In this normally closed valve a piezo actuator lifts a tube that surrounds it. The actuator needs a fixed footing inside the tube, and the closing springs need a fixed stop there. One part serves as both. Heights are from its lower clamping face, on the valve axis.

- It lies in a 19 mm pocket, clamped with 12 kN between a ring below, 18.9 × 12.4 mm, and a sleeve above with a 15.2 mm bore.
- Tube: one piece, 11.2 mm outside, 8.2 mm bore. A window runs right through it, 5.6 mm wide and 8.4 mm high with round ends, centred at 1.5 mm. The tube lifts 0.05 mm.
- Springs push up with 160 N near the axis, at height 0.
- The actuator's 5 mm foot presses on top, with up to 160 N.
- Flexing takes away valve lift: allow 0.01 mm.
- Dry, outside the gas.
- 4,000 a year.

The footing has to cross a tube that cannot be split. I make a disc of 18.9 mm with two parallel slots open to one side, which leaves a tongue between them. The disc slides in sideways: the tongue goes through the window and the tube's remaining walls run into the slots.

The tongue is 5.4 mm wide in a 5.6 mm window, so the tube slides freely but can hardly turn. The slots are 3.2 mm wide for 2.8 mm of tube wall. Both ends of the tongue reach the clamped rim, so it works as a beam.

Thickness is set by flex. With the valve shut, 160 N lifts the tongue against the sleeve's 15.2 mm bore. At 3 mm thick it gives 160 × 15.2³ / (48 × 193,000 × 12.15) = 0.005 mm. At 2 mm it would give 0.017 mm, a third of the lift.

It is 303 stainless steel, turned, milled and ground parallel, since it passes the clamping force on.

The model, in OpenSCAD:

```openscad
// Bridge. A slotted disc whose tongue slides through the actuator tube: the closing springs bear under it, the actuator on top.

$fn = 96;

CLAMPED_D = 18.9;
BRIDGE_W = 5.4;
BRIDGE_T = 3;
BRIDGE_SLOT = 3.2;
BRIDGE_SLOT_END = 4.5;

module slot(length, width) {
    hull()
        for (x = [-length / 2, length / 2])
            translate([x, 0]) circle(d = width);
}

module bridge() {
    linear_extrude(height = BRIDGE_T)
        difference() {
            circle(d = CLAMPED_D);
            for (side = [-1, 1])
                translate([CLAMPED_D / 2 - BRIDGE_SLOT_END, side * (BRIDGE_W + BRIDGE_SLOT) / 2])
                    slot(CLAMPED_D, BRIDGE_SLOT);
        }
}

bridge();
```
